Round the mouth of a vacuum chamber, this part joins a stainless tube, 231 mm outside and 225 mm inside, to the cabinet front behind and seals against a flat aluminium door 18 mm ahead of its rear face. From the chamber's axis, four M6 screws come from behind on a 266 mm circle at 45°, a 5 mm silicone cord seals on a 238 mm circle, and at the right a clamp bolt, its eye 14 mm across and 11 mm wide, swings about an upright 6 mm pin at 133 mm and pulls forward with up to 3.5 kN. Air presses the door on with 4.4 kN, little heat should pass to it from metal at about 110 °C, the hinge leaves 145 mm free to the left, the cord must stay put when the door opens, and 200 are needed yearly.

Sealing accuracy decides how this is made. A laser-cut ring of 304 is turned to 284 mm and welded to the tube, which sits in an 8 mm deep recess. Face, stops and seal groove are cut only afterwards, because welding would distort them.

The groove is a dovetail with a 4.5 mm mouth, narrower than the cord, so its lips hold the cord in. Its floor lies 3.8 mm below the stops, a squeeze of 24%.

Four 8 mm pads, 0.4 mm high, stop the door. No other part of the flange touches it, which limits the heat flow; from the air, the left two take up to 4,400/3/50 = 29 MPa. Two pads flank the clamp.

At the right the rim is cut back to leave two ears, each 9.25 mm thick, with an 11.5 mm slot for the bolt's eye. Bending at their root is about 3,500 x 6/955 = 22 MPa.

The M6 holes are blind and lie outside the seal, so they can't leak.

CAD program (CadQuery, mm):

```python
"""Flange."""

from math import cos, radians, sin, tan
import cadquery as cq

M6 = (6, 1)
RUN_OUT = 2.5
BORE = 225
WALL = 3
SHELL_D = BORE + 2 * WALL
FLANGE_D, FLANGE_T, SPIGOT_D, SPIGOT_L = 284, 18, SHELL_D + 0.4, 8
SEAL_D = 238
GROOVE_H = 3.8
GROOVE_MOUTH, GROOVE_LAND, GROOVE_FLANK = 4.5, 0.3, 35  # a dovetail, narrower at its mouth than the cord
STOP_R, STOP_D, STOP_H = 137, 8, 0.4  # the door touches the hot flange on four pads only
DOOR_STOPS = [(STOP_R * cos(radians(a)), STOP_R * sin(radians(a))) for a in (-120, -4.4, 4.4, 120)]
FLANGE_BOLTS_R, FLANGE_TAP = 133, 10.5
CLAMP_R = 133
EARS_W, EARS_FROM, SLOT_W, SLOT_FROM, PIVOT_D = 30, 127, 11.5, 125.5, 6


def tap_drill(thread):
    return round(thread[0] - thread[1], 1)


def flange_blank():
    notches = (
        cq.Workplane("XY")
        .pushPoints([(EARS_FROM + 10, s * (EARS_W / 2 + 40)) for s in (-1, 1)])
        .rect(20, 80)
        .extrude(FLANGE_T)
        .edges("|Z")
        .fillet(2)
    )
    # leaves the ears for the swing bolt
    return cq.Workplane("XY").circle(FLANGE_D / 2).extrude(FLANGE_T - STOP_H).cut(notches)


def dovetail():
    """The seal groove's section, as (radius, z)."""
    floor, neck = FLANGE_T - GROOVE_H, FLANGE_T - STOP_H - GROOVE_LAND
    flank = [(GROOVE_MOUTH / 2 + (neck - floor) * tan(radians(GROOVE_FLANK)), floor), (GROOVE_MOUTH / 2, neck), (GROOVE_MOUTH / 2, FLANGE_T)]
    return [(SEAL_D / 2 + s * u, z) for s in (1, -1) for u, z in flank[::s]]


stops = (
    cq.Workplane("XY", origin=(0, 0, FLANGE_T - STOP_H))
    .pushPoints(DOOR_STOPS)
    .circle(STOP_D / 2)
    .extrude(STOP_H)
)
bore = cq.Workplane("XY").circle(BORE / 2).extrude(FLANGE_T)
spigot = cq.Workplane("XY").circle(SPIGOT_D / 2).extrude(SPIGOT_L)
groove = cq.Workplane("XZ").polyline(dovetail()).close().revolve(360, (0, 0, 0), (0, 1, 0))
slot = (
    cq.Workplane("XY")
    .center(SLOT_FROM + EARS_W / 2, 0)
    .rect(EARS_W, SLOT_W)
    .extrude(FLANGE_T)
)
pivot = (
    cq.Workplane("XZ", origin=(CLAMP_R, 0, FLANGE_T / 2))
    .circle(PIVOT_D / 2)
    .extrude(EARS_W / 2, both=True)
)
bolts = cq.Workplane("XY").polarArray(FLANGE_BOLTS_R, 45, 360, 4)
threads = bolts.circle(M6[0] / 2).extrude(FLANGE_TAP)
drills = (
    cq.Workplane("XY")
    .polarArray(FLANGE_BOLTS_R, 45, 360, 4)
    .circle(tap_drill(M6) / 2)
    .extrude(FLANGE_TAP + RUN_OUT)
)

result = (
    flange_blank()
    .union(stops)
    .cut(bore)
    .cut(spigot)
    .cut(groove)
    .cut(slot)
    .cut(pivot)
    .cut(threads)
    .cut(drills)
)
```
